Two of these stand on a steel table top, one behind each end buffer of a swinging frame. That makes 400 a year.

Take the table's surface as z = 0. The buffer is a block 50 mm wide and 26 mm high, with its centre at z = 18. Its steel back has two M6 threads, 11 mm deep, side by side 28 mm apart at that height. If the controller fails, the frame hits the buffer and pushes it straight back with 8 kN. The post must survive this without bending, and the buffer must be replaceable.

Turning parts pass overhead at z = 35. The table stands in a spray booth, among overspray and thinner.

The force is 8 kN, 18 mm above the table, so the root sees 8,000 x 18 = 144,000 N mm. Flat bar 50 mm wide and 20 mm thick has a section modulus of 50 x 20² / 6 = 3,333 mm³. The stress is 43 MPa, far below the 225 MPa yield of S235 at this thickness.

The bar's 50 mm width matches the buffer. Sawn 31 mm long, it ends level with the buffer's top at 18 + 13, and stays 4 mm below the passing parts.

Two 6.6 mm holes at z = 18, 28 mm apart, let M6 screws enter from behind, so a worn buffer comes off without touching the post. The post is welded to the steel top and painted with it. Sawing and drilling are all it needs.

The part in build123d (millimetres):

```python
"""Stop post."""

from functools import cache
from typing import NamedTuple
from build123d import *

BUFFER_W = 50
BUFFER_H = 26
BUFFER_Z = 18
BUFFER_SCREWS = 28
STOP_POST_T = 20
PITCH = {3: 0.5, 4: 0.7, 5: 0.8, 6: 1, 8: 1.25, 10: 1.5, 12: 1.75, 16: 2, 20: 1.5, 32: 1.5}
CLEAR = {3: 3.4, 4: 4.5, 5: 5.5, 6: 6.6, 8: 9, 10: 11, 12: 13.5, 16: 18}
UP = (Align.CENTER, Align.CENTER, Align.MIN)
CUT = Mode.SUBTRACT


def across_x(x, y=0, z=0):
    return Plane((x, y, z), (0, 1, 0), (1, 0, 0))


def across_z(z, x=0, y=0):
    return Plane((x, y, z), (1, 0, 0), (0, 0, 1))


def corners(w, h):
    return [(w / 2, h / 2), (-w / 2, h / 2), (-w / 2, -h / 2), (w / 2, -h / 2)]


def outline(points):
    """The face inside a polygon; a third number rounds that corner."""
    face = Face(Wire.make_polygon([(*p[:2], 0) for p in points]))
    for p in points:
        if len(p) > 2:
            face = face.fillet_2d(p[2], [face.vertices().sort_by_distance((*p[:2], 0))[0]])
    return face


def barrel(d, start, end, plane=Plane.XY, mode=Mode.ADD):
    with Locations(plane.offset(min(start, end))):
        Cylinder(d / 2, abs(end - start), align=UP, mode=mode)


def prism(face, start, end, plane=Plane.XY, mode=Mode.ADD):
    extrude(plane.offset(start) * face, end - start, dir=plane.z_dir, mode=mode)


class Holes(NamedTuple):
    """A pattern of holes. Their mouths lie on face and look along side; kind: drill, tap, tap through, ream or ream through; sink: a countersink's diameter."""
    face: Plane; side: int; spots: list; d: float; depth: float; kind: str = "drill"; head: tuple = (); sink: float = 0

    def places(self, lift=0):
        flip = Rot(180 * (self.side < 0), 0, 0)
        return [self.face.location * Pos(u, v, self.side * lift) * flip for u, v in self.spots]

    def threads(self):
        return [{"male": False, "d": self.d, "pitch": PITCH[self.d], "from": list(a.position), "to": list(b.position)}
                for a, b in zip(self.places(), self.places(-self.depth))]

    def cut(self):
        steps = [(self.d, self.depth), *([self.head] if self.head else [])]
        if self.kind == "tap":
            steps.append((self.d - PITCH[self.d], self.depth + 3 * PITCH[self.d]))
        if self.sink:
            with Locations(*self.places(-self.sink / 2)):
                Cone(0, self.sink / 2, self.sink / 2, align=UP, mode=CUT)
        for d, depth in steps:
            with Locations(*self.places(-depth)):
                Cylinder(d / 2, depth, align=UP, mode=CUT)


def machine(*features):
    for feature in features:
        feature.cut()


def plate(face, thickness, holes=(), *features):
    """A flat piece: its outline, cut holes (x, y, d), and what is drilled afterwards."""
    with BuildPart() as p:
        prism(face, 0, thickness)
        for x, y, d in holes:
            barrel(d, 0, thickness, across_z(0, x, y), CUT)
        machine(*features)
    return p.part


STOP_POST_H, BUFFER_SPOTS = BUFFER_Z + BUFFER_H / 2, [(-BUFFER_SCREWS / 2, 0), (BUFFER_SCREWS / 2, 0)]
STOP_POST_HOLES = Holes(across_x(STOP_POST_T / 2, 0, BUFFER_Z), 1, BUFFER_SPOTS, CLEAR[6], STOP_POST_T)


@cache
def make_stop_post():
    return plate(outline(corners(STOP_POST_T, BUFFER_W)), STOP_POST_H, (), STOP_POST_HOLES)


result = make_stop_post()
```
